Two motors sit back to back on the fixed hollow mast of a coaxial drone. Six phase leads of 2.6 mm and two thermistor leads of 1 mm must get from the mast to the stators without touching anything that turns.

Measure from the mast's axis and the plane midway between the motors. The mast is 20 mm outside and 16 inside, with a 10.1 mm cross hole on that plane. The motor drum has a 3 mm web on the plane, with a radial slot 10.4 mm wide that starts at the mast. The leads are free to spread 21.5 mm from the axis. On the way they pass two bells at 5,600 rpm, whose ends lie 4.5 mm above and below the plane between radii 14.75 and 18. Bearing rings sit on the mast from 5.5 mm either side.

Rain and warm cooling air pass through the motors. The mast opens at both ends into bays with electronics, which must stay dry, so no water may get into it. We need 150 a year.

The leads set the passage. Three side by side take 7.8 mm and two layers take 5.2, so the tunnel is 8.4 × 5.5 mm inside; the thin leads lie in the gaps. With walls of 0.85 mm it is 7.2 mm high outside, which leaves 0.9 mm to each bell.

At the mast the tunnel becomes a round snout of 10 mm. It reaches in to radius 6.1, because the sides of the cross hole meet the mast's bore at √(8² - 5²) = 6.2 mm. The leads so bend over plastic and not over a cut metal edge.

Two tabs, 1.2 mm thick, reach 1.3 mm past the slot on either side and lie on the web, which sets the height. The outside is 10.1 mm wide, leaving room for epoxy in the slot. Epoxy also seals the snout in the cross hole, and once the leads are in, the tunnel is potted round them. Left open, it would lead rain into the mast and on to the electronics.

PA12 insulates, and sintering gives the thin closed tunnel without a core or draft. At 150 a year a mould wouldn't pay.

The model, in OpenSCAD:

```openscad
// Wire guard.
// Its snout lines the hole in the mast, its tunnel fills the drum's slot as far as the stators, and two tabs lie on the web

$fn = 96;

MAST_R = 10;
GLUE = 0.1;
SLEEVE_R = 11.5;
PHASE_HOLE_D = 10;
PHASE_WAY = 8.4;
// takes the motors' leads between the bells, 0.9 clear of each
GUARD_W = 10.1;
GUARD_H = 7.2;
GUARD_ROUND = 2.2;
GUARD_T = 0.85;
WEB_HALF = 1.5;
BOSS_R1 = 21.5;
WIRE_SLOT_W = 10.4;

mouth = MAST_R + GLUE;
eps = 0.01;

module rounded_rectangle(w, h, r) {
    offset(r = r)
        square([w - 2 * r, h - 2 * r], center = true);
}

// Stands a profile on the YZ plane at x, extruded outward
module outward(x, length) {
    translate([x, 0, 0])
        rotate([90, 0, 90])
            linear_extrude(height = length)
                children();
}

module wire_guard() {
    difference() {
        union() {
            // tunnel
            outward(mouth, BOSS_R1 - mouth)
                rounded_rectangle(GUARD_W, GUARD_H, GUARD_ROUND);

            // snout
            outward(mouth + 1 - 5, 5)
                circle(d = PHASE_HOLE_D);

            // tabs
            translate([SLEEVE_R, -(WIRE_SLOT_W + 2.6) / 2, WEB_HALF])
                cube([2, WIRE_SLOT_W + 2.6, 1.2]);
        }

        // way through the tunnel
        outward(mouth - eps, BOSS_R1)
            rounded_rectangle(GUARD_W - 2 * GUARD_T, GUARD_H - 2 * GUARD_T, GUARD_ROUND - GUARD_T);

        // way through the snout
        outward(mouth - 5, 5)
            circle(d = PHASE_WAY);
    }
}

wire_guard();
```
